For the rear end of a hollow drive shaft in a robot's forearm, an end piece is needed that carries its bearing and pulley. Datum: the bearing's front face; "behind" is toward the motors.

- Ball bearing, 45 bore, 12 wide, from 0 to 12 behind. It locates the shaft both ways.
- Belt pulley, 45 bore, from 29 to 62 behind, pushed on by hand, with an 8 × 5 × 20 key. An M5 set screw in its hub, opposite the key and 57 behind, bears on the journal and keeps the pulley from sliding.
- Steel tube, 40 × 2.5, joined for good; its end lies 6 ahead.
- From 1 ahead of the datum, this piece turns inside another shaft of 52 bore.
- A 33 mm coupling turns inside it at another speed.
- Torque 35 N m at peak, 2,000 rpm.
- Bearing and pulley must run true to each other.
- 50 a year.

Running true matters most, so bearing and pulley share one ground journal of 45.015. That is a light press for the bearing, while the pulley, bored slightly larger, still goes on by hand.

The bearing lies between a shoulder and a circlip groove. The shoulder is 49 across, 2 mm high, and clears the surrounding 52 bore by 1.5. Inside, a 35 bore clears the 33 coupling by 1. This leaves 2.5 of wall under the keyseat, so the seat is only 2.5 deep. At 35 N m the key pushes with 1.6 kN, about 52 MPa on its straight flank.

The front end is a socket of 40.3, 10 deep, that takes the tube for welding. S355 welds well and is strong enough for the key. The piece is turned with grinding stock on the journal, and ground after welding, so that the weld's distortion goes with the stock.

CAD program (build123d, mm):

```python
"""A6 rear stub. Z is the shaft's axis and points ahead; the bearing's front face, the datum, lies at Z = -132."""

import math
from collections import namedtuple
from build123d import *

FOREARM_LENGTH = 1100
TIGHT = 0.03  # on the diameter of a press fit
SNUG = 0.02  # off a bearing's housing (N7) and a keyseat (P9); on the bore of a hub that is pushed on by hand
LEAD_IN = 0.8
FACING = {"+Z": Rot(0, 0, 0), "-Z": Rot(180, 0, 0), "+X": Rot(0, 90, 0), "-X": Rot(0, -90, 0), "+Y": Rot(-90, 0, 0), "-Y": Rot(90, 0, 0)}


def at(way, x=0, y=0, z=0):
    """A place on a face that looks that way."""
    return Pos(x, y, z) * FACING[way]


def corners(points):
    """An outline in which a point's third number is the chamfer at that corner."""
    out = []
    for before, point, after in zip([points[-1], *points[:-1]], points, [*points[1:], points[0]]):
        if len(point) == 2:
            out.append(point)
            continue
        for other in (before, after):
            share = point[2] / math.dist(point[:2], other[:2])
            out.append((point[0] + (other[0] - point[0]) * share, point[1] + (other[1] - point[1]) * share))
    return out


def outline(points, plane=Plane.XY):
    """A face in which a point's third number is the radius at that corner."""
    face = Face(Wire.make_polygon([p[:2] for p in points]))
    if face.normal_at().Z < 0:
        face = Face(Wire.make_polygon([p[:2] for p in points[::-1]]))
    for x, y, radius in (p for p in points if len(p) == 3):
        face = face.fillet_2d(radius, [face.vertices().sort_by_distance((x, y, 0))[0]])
    return plane * face


def turn(profile, place=Pos(), mode=Mode.ADD):
    """Revolves a half section of (radius, height) points about the place's axis."""
    revolve(place * outline(corners(profile), Plane.XZ), Axis.Z.located(place), mode=mode)


Key = namedtuple("Key", "width height length sunk")  # DIN 6885


def keyseat(key, d, *heights):
    """Closed seats on the +X side of a shaft along Z."""
    for z in heights:
        with BuildSketch(Plane.YZ.offset(d / 2 - key.sunk), mode=Mode.PRIVATE) as seat:
            with Locations((0, z)):
                SlotOverall(key.length, key.width - SNUG, rotation=90)
        extrude(seat.sketch, key.height, mode=Mode.SUBTRACT)


def groove(inner, outer, start, width):
    turn([(inner, start), (outer, start), (outer, start + width), (inner, start + width)], mode=Mode.SUBTRACT)


Circlip = namedtuple("Circlip", "groove rim thick")  # DIN 471 and 472
CLIP_PLAY = 0.1
Motor = namedtuple("Motor", "frame length flange pilot circle thread shaft reach key sockets plug")
WRIST_MOTOR = Motor(130, 175, 12, 110, 145, 8, 22, 57, Key(6, 6, 32, 3.5), [at("+Z", 85, -22, -140), at("+Z", 85, 22, -140)], 23)
FOREARM_REAR = -185
PULLEY_FACE = 22
TUBE_KEY = Key(8, 5, 20, 2.5)
TUBE_BEARING, BEARING_SUNK = (45, 68, 12), 5  # in the A4 pulley, behind a circlip
A6_CLIP = Circlip(42.5, 52, 1.75)
Pulley = namedtuple("Pulley", "teeth bore key hub length screw rim seat", defaults=[0, 3, None])  # pressed on, unless it has a set screw at that height
MOTOR_PULLEY = Pulley(24, WRIST_MOTOR.shaft, WRIST_MOTOR.key, 44, 56, screw=31)
A4_PULLEY = Pulley(36, 60, TUBE_KEY, 76, 46, seat=TUBE_BEARING)
A6_PULLEY = Pulley(36, 45, TUBE_KEY, 64, 33, screw=28)
PULLEY_START, A4_PULLEY_X = FOREARM_REAR + 2, FOREARM_REAR + 2 + MOTOR_PULLEY.length - PULLEY_FACE
MITRE_X = -236  # from the wrist centre
QUILL_Z = (44, 148)
APEX = FOREARM_LENGTH + MITRE_X
TUBE_SEAT = 36
A6_ENTRY = 32
Tube = namedtuple("Tube", "d bore")
A6_TUBE = Tube(40, 35)
STUB_COLLAR, STUB_SOCKET, STUB_PLAY = 16, 10, 0.3
TUBE_BEARING_X = A4_PULLEY_X + BEARING_SUNK
A6_SHOULDER = TUBE_BEARING_X + TUBE_BEARING[2]
A6_TUBE_X = (PULLEY_START + PULLEY_FACE - A6_PULLEY.length, APEX - QUILL_Z[1] + A6_ENTRY)
A6_TUBE_KEYS = (A6_TUBE_X[0] + 16,)


def clip_groove(clip, face):
    """Floor radius, start and width, behind a bearing's face."""
    return clip.groove / 2, face - clip.thick - CLIP_PLAY, clip.thick + CLIP_PLAY


A6_GROOVE = clip_groove(A6_CLIP, TUBE_BEARING_X)
A4_JOURNAL, A6_JOURNAL = ((pulley.bore + TIGHT / 2) / 2 for pulley in (A4_PULLEY, A6_PULLEY))
A6_PIPE_X = (A6_SHOULDER + STUB_COLLAR - STUB_SOCKET, A6_TUBE_X[1] - TUBE_SEAT)
A6_COLLAR = 24.5


def stub_socket(tube, end, way, outside, inside):
    """Where a stub takes the end of its tube."""
    r, mouth = (tube.d + STUB_PLAY) / 2, end + way * STUB_SOCKET
    return [(outside, mouth, 0.5), (r, mouth), (r, end), (inside, end)]


A6_REAR_STUB = [(A6_TUBE.bore / 2, A6_TUBE_X[0], 0.5), (A6_JOURNAL, A6_TUBE_X[0], LEAD_IN), (A6_JOURNAL, A6_SHOULDER), (A6_COLLAR, A6_SHOULDER), *stub_socket(A6_TUBE, A6_PIPE_X[0], 1, A6_COLLAR, A6_TUBE.bore / 2)]

with BuildPart() as stub:
    turn(A6_REAR_STUB)
    groove(A6_GROOVE[0], A6_COLLAR, *A6_GROOVE[1:])
    keyseat(TUBE_KEY, A6_PULLEY.bore, *A6_TUBE_KEYS)

result = stub.part
```
